- Hold a downward-looking camera on a truss wing and keep rain off it.
- Datum: the wing's centre line; y to the rear, z up, x along the wing.
- Wing: two 16 mm tubes along x at y -17.3, z ±30. An 8 mm zigzag rod is welded between them, in the same plane.
- Behind them sits a clamp with its front face at y -17.3 and M4 screws at x 0, z ±47.
- Camera: 36 mm square, 44 mm tall, axis at y -71, top at z -4. Two M4 threads in its top at x ±10. The lens ends 113 mm below the top and sees 59° to each side.
- Its round socket, 20 mm across, faces +x at z -36.
- Below, a separate lens hood with a 62 mm square flange closes the housing at z -73. Four 2.9 mm tapping screws hold it, 25 mm from the axis in x and y.
- About 0.5 kg in all; allow 5 g on bumps.
- Twenty a year.

Box, saddle and braces come out as one piece if I print it, so the only openings above the camera are its two screw holes. PA12 powder needs no supports inside the box, and paint seals the surface.

The box is 62 mm square with 3 mm walls. The camera hangs from a 4 mm roof by two screws, and the lens reaches below the box, which stays out of its view. Four corner posts take the hood's screws. A 21 mm hole lets the socket through.

At the back, a saddle 44 mm wide and 106 mm tall has two grooves that sit on the tubes, so the camera can't tilt. It stops 5 mm short of the clamp, which lets the screws squeeze the tubes and leaves 1 mm to the zigzag rod. The upper screw passes right through. The box blocks the lower one, so that gets a threaded insert.

Two 5 mm gussets tie the saddle to the roof, as the camera hangs 71 mm out. One top corner is bevelled, which thins the wall to 1 mm at two spots just under the roof, and a small ledge runs along the lower back edge.

The model, in CadQuery:

```python
"""Camera housing."""

import math
import cadquery as cq

PRINT_WALL = 3
CHORD_D = 16
CHORD_GAP = 60
CHORD_R = CHORD_GAP / math.sqrt(3)
CHORDS = [(CHORD_R, 0), (-CHORD_R / 2, CHORD_GAP / 2), (-CHORD_R / 2, -CHORD_GAP / 2)]
CAMERA_DY = -71
CAMERA_BOX = 62
CAMERA_BOX_H = 73
SADDLE_W, SADDLE_H, SADDLE_SCREW_Z, HOOD_SCREW, CAMERA_SCREW = 44, 106, 47, 25, 10
SADDLE_FACE = -CHORD_R / 2 - 5
CAMERA_FACET, CAMERA_LEDGE = (14, 22), (8, 6)
CAMERA_ROOF = 4
CAMERA_SOCKET_Z = -36
CAMERA_SOCKET_D = 20
INSERT_HOLE = (5, 10)
CLEAR = {3: 3.4, 4: 4.5, 5: 5.5, 6: 6.6, 8: 9}


back = CAMERA_DY + CAMERA_BOX / 2

housing = (
    cq.Workplane("XY", origin=(0, CAMERA_DY, 0))
    .rect(CAMERA_BOX, CAMERA_BOX)
    .extrude(-CAMERA_BOX_H)
    .edges("|Z")
    .fillet(5)
)

facet = cq.Plane(
    origin=(CAMERA_BOX / 2, back - CAMERA_BOX, -CAMERA_FACET[1]),
    xDir=(1, 1, 0),
    normal=(CAMERA_FACET[1], -CAMERA_FACET[1], CAMERA_FACET[0]),
)
housing = housing.cut(cq.Workplane(facet).rect(200, 200).extrude(100))

ledge = cq.Workplane("XY", origin=(0, back, -CAMERA_BOX_H)).box(
    SADDLE_W, *CAMERA_LEDGE, centered=(True, False, False)
)

saddle = (
    cq.Workplane("YZ")
    .polyline([
        (back, -SADDLE_H / 2),
        (SADDLE_FACE, -SADDLE_H / 2),
        (SADDLE_FACE, SADDLE_H / 2),
        (back, SADDLE_H / 2),
    ])
    .close()
    .extrude(SADDLE_W / 2, both=True)
    .edges("|X and <Y and >Z")
    .fillet(4)
    .cut(cq.Workplane("YZ").pushPoints(CHORDS[1:]).circle(CHORD_D / 2).extrude(SADDLE_W, both=True))
)

gusset = (
    cq.Workplane("YZ", origin=(-SADDLE_W / 2, 0, 0))
    .polyline([(back - 34, 0), (back, 0), (back, 42)])
    .close()
    .extrude(5)
)

housing = housing.union(ledge).union(saddle).union(gusset).union(gusset.mirror("YZ"))

# the hollow leaves a post for each hood screw
under_roof = cq.Workplane("XY", origin=(0, CAMERA_DY, -CAMERA_ROOF))
posts = under_roof.rarray(2 * HOOD_SCREW, 2 * HOOD_SCREW, 2, 2).circle(5).extrude(-CAMERA_BOX_H)
hollow = (
    under_roof.rect(CAMERA_BOX - 2 * PRINT_WALL, CAMERA_BOX - 2 * PRINT_WALL)
    .extrude(-CAMERA_BOX_H)
    .cut(posts)
)

hood_holes = (
    cq.Workplane("XY", origin=(0, CAMERA_DY, -CAMERA_BOX_H))
    .rarray(2 * HOOD_SCREW, 2 * HOOD_SCREW, 2, 2)
    .circle(2.3 / 2)
    .extrude(10)
)
camera_holes = (
    cq.Workplane("XY", origin=(0, CAMERA_DY, 0))
    .pushPoints([(-CAMERA_SCREW, 0), (CAMERA_SCREW, 0)])
    .circle(CLEAR[4] / 2)
    .extrude(-CAMERA_ROOF)
)
socket_hole = (
    cq.Workplane("YZ", origin=(CAMERA_BOX / 2, CAMERA_DY, CAMERA_SOCKET_Z))
    .circle((CAMERA_SOCKET_D + 1) / 2)
    .extrude(-PRINT_WALL)
)
insert_hole = (
    cq.Workplane("XZ", origin=(0, SADDLE_FACE, -SADDLE_SCREW_Z))
    .circle(INSERT_HOLE[0] / 2)
    .extrude(INSERT_HOLE[1])
)
saddle_hole = (
    cq.Workplane("XZ", origin=(0, SADDLE_FACE, SADDLE_SCREW_Z))
    .circle(CLEAR[4] / 2)
    .extrude(SADDLE_FACE - back)
)

result = (
    housing.cut(hollow)
    .cut(hood_holes)
    .cut(camera_holes)
    .cut(socket_hole)
    .cut(insert_hole)
    .cut(saddle_hole)
)
```
